A cabinet with a robot arm on top is bolted to a mobile base at four corners, 580 × 624 mm apart. At each corner a gap of 19 mm has to be bridged between the base's top plate, 6 mm of soft 5052 aluminium with a Ø12 hole, and the cabinet's 20 mm mounting plate with a Ø11 hole. One M10 × 60 screw passes through and may pull with about 30 kN. It ends in an 8 mm high nut, welded under a 4 mm steel flange that backs the top plate.

The arm swings 14 kg at more than a metre, so the joint must not settle or rock. The corners are in sight, indoors. 480 pieces a year.

Settling is the danger: if the soft top plate yields under the screw's pull, the joint loosens and the arm rocks. So the contact face is sized first. A ring of Ø39 with a Ø11 bore bears on about 940 mm² once the chamfers are taken off. At 30 kN that is 32 MPa, far below what the plate stands.

The screw's head needs the same care. Without a washer, it would bear on the mounting plate with a ring of only Ø14.6 round the Ø11 hole, about 73 mm². That is 410 MPa, and the plate's 6061-T6 yields at about 275, so the head would sink in and the joint loosen. So each screw gets a hardened washer of Ø20 × 2 under its head, which brings this down to about 137 MPa. The screw is still long enough, as the far end of the nut then lies 59 mm below the head. The washer is bought and lies on the mounting plate, so the model below is the spacer alone.

The width also helps against rocking, as the cabinet stands on four broad feet and not on four points.

It is turned from 6061-T6 bar, bored and parted off. The two faces must be parallel and all four pieces 19 mm high, or the mounting plate is bent when the screws are tightened. Edges have 1 mm chamfers, which protect the coating below and the hands of whoever fits them. Bare aluminium is enough indoors.

The part in CadQuery (millimetres):

```python
"""Mount spacer."""

import cadquery as cq

CLEAR = {3: 3.4, 4: 4.5, 5: 5.5, 6: 6.6, 8: 9.0, 10: 11.0, 12: 13.0}
TOP_Z = 271
TOP_T = 6
MOUNT_Z = 296

inner = CLEAR[10] / 2  # the M10 screw takes a hardened washer, 20 x 2, under its head
outer = 19.5
height = MOUNT_Z - TOP_Z - TOP_T
edge = 1

result = (
    cq.Workplane("XY")
    .circle(outer)
    .circle(inner)
    .extrude(height)
    .faces("<Z or >Z")
    .edges()
    .chamfer(edge)
)
```
